One low-profile expansion card lies flat in a corner of a server, plugged into a small riser board that stands on edge. Design what holds both.

Datum: u 0 at the card's finger tips, growing across the card; v 0 at the lower face of its end bracket, upward as the server hangs; z 0 on the chassis floor; mm.

- Riser: back face at u -5.1, M3 screws at v 44.5 and 130.5, z 28.
- Card bracket: 0.8 thick, on the +v side of v 0, centred at z 24.4. Its tongue passes the finger end. Its tab seats at u 64.04, with an M3 screw at v -6.35, z 33.6.
- Neighbours: another carrier at u -15.8, the chassis wall at u 83, with a 7 mm screwdriver hole in line with the tab's screw, a cover at z 41.5, drive plugs below v -26. From v 114 a riveted strip, 1.8 high, crosses the floor.
- The 0.5 kg card hangs on it: 5 N along -v.
- Oil passes along v.
- 2,000 a year.

One folded piece of 1.0 galvanised steel does both jobs, so riser and card bracket keep their places to each other. Turret punching and bending suit 2,000 a year without a special tool.

The floor plate is riveted down at four places. From it rises a web at u -9.1 to -8.1, with two clinched standoffs for the riser. The web runs on to v 160 to reach the second riser screw; there its lower edge is 4 above the floor and clears the riveted strip.

The end wall carries the card's weight directly, since the bracket rests on it. Its window, 55 x 12.2, lets oil reach the card. The web's edge stops 1.0 short of this wall, and the bracket's 0.8 tongue slips into that gap, so the finger end needs no screw.

At the other end a flange takes the tab, with a collar drawn and tapped M3. Its screw is driven through the hole in the chassis wall.

The part in OpenSCAD (millimetres):

```openscad
/*
Card holder.

The brief's u is -139.8 - x, its v is y + 272.5, and its z is 1 less than z here.
Front is -y, the lower end as the server hangs.
*/

$fn = 96;
eps = 0.01;

T = 1; // sheet, and its inside bend radius
M = T / 2; // to the sheet's middle
RIVET_HOLE = 3.1;
STANDOFF = 4;
CLINCH_HOLE = 4.2;
CARD_T = 1.6;
SLOT_IN = 89;
SLOT_FLOOR = 3.5;
TIPS = STANDOFF + CARD_T + SLOT_FLOOR; // from a web's outer face to the tips of its card's fingers
BLANK_W = 18.42;
BLANK_OFF = 7.1;
BLANK_WINDOW = 12.2;
LOW_SEAT = 64.04;
LOW_SCREW = 6.35;
RISER_SLOT = [52.5, 15.7];
RISER_HOLES = [[8, 5], [94, 5]];
HOLDER_X = -130.7;
HOLDER_Y = -273;
HOLDER_Z = 34;
RISER_IN = SLOT_IN - RISER_SLOT[0];
RISER_UP = RISER_SLOT[1];
COLLAR_H = 1.1;

x = HOLDER_X - M;
y = HOLDER_Y;
top = 37.5;
ledge = HOLDER_X - TIPS - LOW_SEAT + M;
left = -208;
wall_start = ledge + 1.5 * T;

window_z = HOLDER_Z - RISER_UP + BLANK_OFF - BLANK_WINDOW / 2;
screw_y = y + M - LOW_SCREW;
screw_z = HOLDER_Z - RISER_UP + BLANK_OFF + BLANK_W / 2;

// Points of an arc about c, from angle a0 to a1
function arc(c, r, a0, a1, n = $fn / 4) =
    [for (i = [0:n]) let (t = a0 + (a1 - a0) * i / n) c + r * [cos(t), sin(t)]];

// Sheet with one bend: legs a and b from the outer corner, extruded by width. Bends are one thickness inside.
module angle(a, b, width) {
    bend = [2 * T, 2 * T];
    linear_extrude(width)
        polygon(concat(
            [[a, 0]],
            arc(bend, 2 * T, 270, 180),
            [[0, b], [T, b]],
            arc(bend, T, 180, 270),
            [[a, T]]
        ));
}

// Floor with its low left wall and high right wall
module floor_and_walls() {
    left_bend = [left + 2 * T, 3 * T];
    right_bend = [HOLDER_X - 2 * T, 3 * T];
    translate([0, -171, 0])
        rotate([90, 0, 0])
            linear_extrude(-171 - (y + 1.5 * T))
                polygon(concat(
                    [[left, 9]],
                    arc(left_bend, 2 * T, 180, 270),
                    arc(right_bend, 2 * T, 270, 360),
                    [[HOLDER_X, top], [HOLDER_X - T, top]],
                    arc(right_bend, T, 360, 270),
                    arc(left_bend, T, 270, 180),
                    [[left + T, 9]]
                ));
}

difference() {
    union() {
        floor_and_walls();

        // Right wall carried on to the rear
        translate([HOLDER_X - T, -175, 5])
            cube([T, 63, top - 5]);

        // Front wall, its top flange and its side ledge
        translate([wall_start, y - M, T])
            rotate([90, 0, 90])
                angle(8 + M, top - T, x - 4 - wall_start);
        translate([wall_start, y + M, top + 2 * T])
            rotate([-90, 0, -90])
                angle(10 + M, top + 2 * T - 30, -192 - wall_start);
        translate([ledge - M, y + M, 24])
            rotate([0, 0, -90])
                angle(11 + M, 5 + M, top - 24);

        // Collar drawn out of the sheet
        translate([ledge, screw_y, screw_z])
            rotate([0, 90, 0])
                cylinder(d = 3 + T, h = M + COLLAR_H);
    }

    // Window in the front wall
    translate([-196, y + M + eps, window_z])
        rotate([90, 0, 0])
            linear_extrude(T + 2 * eps)
                offset(r = 1) offset(delta = -1)
                    square([55, BLANK_WINDOW]);

    // Opening in the floor
    translate([-148, -266, T - eps])
        cube([12, 13, T + 2 * eps]);

    // Rivet holes in the floor, and a hole of the same size in the top flange, which takes no rivet
    for (px = [-198, -156], py = [-260, -180])
        translate([px, py, T - eps])
            cylinder(d = RIVET_HOLE, h = T + 2 * eps);
    translate([-197.5, y - 6, top + T - eps])
        cylinder(d = RIVET_HOLE, h = T + 2 * eps);

    // Standoff holes in the right wall
    for (p = RISER_HOLES)
        translate([HOLDER_X - T - eps, y + M + RISER_IN + p[0], HOLDER_Z - p[1]])
            rotate([0, 90, 0])
                cylinder(d = CLINCH_HOLE, h = T + 2 * eps);

    // Collar's hole, tapped M3
    translate([ledge - M - eps, screw_y, screw_z])
        rotate([0, 90, 0])
            cylinder(d = 3, h = T + COLLAR_H + 2 * eps);
}
```
